- Job: one sheet of a motor's stator tooth. 29 of them and one end sheet of the same outline and thickness make a stack 10.5 mm long.
- Eighteen stacks are wound while they stand apart. They then close, at 20° pitch, into a ring of 49.6 mm bore and 69 mm outside, joined along the outer seams.
- The outside seats in a robot joint's housing. It is ground to 69 mm on the welded and potted ring, from sheets stamped 0.3 mm larger on the back.
- Distances below are from the motor axis, along the tooth.
- Winding and insulation lie between 25.8 and 32 mm. From 27.6 mm outward they are 2.45 mm thick on each side of the tooth; keep 0.3 mm more to the slot's mid-line.
- End insulators press two 1.06 mm studs into the stack, at 26.8 and 31.2 mm.
- Flux: 0.052 mWb a tooth at 583 Hz, with little cogging as the magnets pass.
- Needed: 3,132,000 a year.

Thirty equal sheets in 10.5 mm are 0.35 mm each, thin enough for 583 Hz. At three million a year a progressive die is the only sensible route, so whatever joins the sheets should come from the die too: three half-sheared pegs, 0.82 mm in 0.8 mm pits.

The winding sets the tooth. At 27.6 mm the slot's mid-line is 4.87 mm from the tooth's centre; less 2.45 and 0.3 that leaves 2.1, so the tooth is 4.2 mm wide. The 1 mm stud holes cut it to 3.2 mm, where the flux density is 0.052 mWb / (3.2 × 10.5 mm²) = 1.55 T. The yoke thins to 1.9 mm at the seams and carries half the flux at 1.3 T.

The shoes close the slot to 0.7 mm against cogging and taper to 0.4 mm to limit leakage. A half-round tongue and groove, with 0.02 mm play, level neighbours that close face to face. Small bevels on the back form a groove for the seam weld. The program draws the sheet as ground: the die must leave 0.3 mm more on the back and cut the bevels 0.4 mm instead of 0.1 mm, so that the groove outlasts the grinding.

The part in CadQuery (millimetres):

```python
"""Lamination."""

import math
import cadquery as cq

TEETH = 18
TOOTH_PITCH = 360 / TEETH
CORE_D = 69                         # js9 seat for the joint's housing, ground true to the bore on the welded and potted ring
BORE_D = 49.6
SHEET = 0.35
SLOT_OPENING = 0.7
TOOTH_W = 4.2
TIP = 0.4                           # the shoe tapers to this, so that little flux leaks across the slot
SHOE_X, YOKE_X = 25.8, 32           # the tooth's neck, from shoe to yoke
TONGUE_AT, TONGUE_R, TONGUE_PLAY = 33.4, 0.4, 0.02  # half round: it leads the segments level as they close face to face
SEAM_V = 0.1                        # the groove that the laser follows along each seam; the weld metal that fills its middle is not drawn
PIT_D, PEG_D, PEG_H = 0.8, 0.82, 0.2  # half-sheared interlocks: each peg is pressed into the next sheet's pit
YOKE_PEG_X, YOKE_PEG_Y, TOOTH_PEG_X = 33.1, 2.2, 29
PEGS = [(TOOTH_PEG_X, 0), (YOKE_PEG_X, YOKE_PEG_Y), (YOKE_PEG_X, -YOKE_PEG_Y)]
STUD_HOLE, STUD_PITCH = 1, 4.4      # two holes through the stack take the insulators
STUDS = [(TOOTH_PEG_X + side * STUD_PITCH / 2, 0) for side in (-1, 1)]
PUNCH_R = 0.2


def polar(radius, angle):
    return radius * math.cos(math.radians(angle)), radius * math.sin(math.radians(angle))


def beside(x, pitch, inset):
    """y at which a line across at x comes within inset of the radius that lies half a pitch on."""
    half = math.radians(pitch / 2)
    return x * math.tan(half) - inset / math.cos(half)


def slot_edge(x, inset=0.0):
    return beside(x, TOOTH_PITCH, inset)


def lamination_outline(stock=0):
    """The T: a yoke with a tongue on one edge and a groove on the other, the tooth and its shoe. Stock is what the die leaves on the back for grinding; at 0 the sheet is drawn as ground."""
    half, back = TOOTH_PITCH / 2, CORE_D / 2 + stock
    tip = polar(BORE_D / 2, half - math.degrees(math.asin(SLOT_OPENING / BORE_D)))
    heel = tip[0] + TIP
    side = [tip, (heel, slot_edge(heel, SLOT_OPENING / 2)), (SHOE_X, TOOTH_W / 2), (YOKE_X, TOOTH_W / 2),
            (YOKE_X, slot_edge(YOKE_X)), polar(back, half)]
    upper = side[::-1]
    lower = [(x, -y) for x, y in side]

    outline = cq.Sketch()
    for start, end in zip(lower, lower[1:]):
        outline = outline.segment(start, end)
    outline = outline.arc(lower[-1], (back, 0.0), upper[0])
    for start, end in zip(upper, upper[1:]):
        outline = outline.segment(start, end)
    outline = outline.arc(upper[-1], (BORE_D / 2, 0.0), lower[0]).assemble()

    neck = cq.selectors.BoxSelector((SHOE_X - 0.1, -TOOTH_W / 2 - 0.1, -1), (YOKE_X + 0.1, TOOTH_W / 2 + 0.1, 1))
    return (
        outline
        .vertices(">X").chamfer(SEAM_V + stock).reset()
        .vertices(neck).fillet(PUNCH_R).reset()
        .push([polar(TONGUE_AT, half)]).circle(TONGUE_R).reset()
        .push([polar(TONGUE_AT, -half)]).circle(TONGUE_R + TONGUE_PLAY, mode="s").reset()
        .clean()
    )


sheet = (
    cq.Workplane("XY")
    .placeSketch(lamination_outline()).extrude(SHEET)
    .faces(">Z").workplane(origin=(0, 0, 0))
    .pushPoints(STUDS).hole(STUD_HOLE)
)
pegs = cq.Workplane("XY").workplane(offset=SHEET).pushPoints(PEGS).circle(PEG_D / 2).extrude(PEG_H)
pits = cq.Workplane("XY").pushPoints(PEGS).circle(PIT_D / 2).extrude(PEG_H)

result = sheet.union(pegs).cut(pits)
```
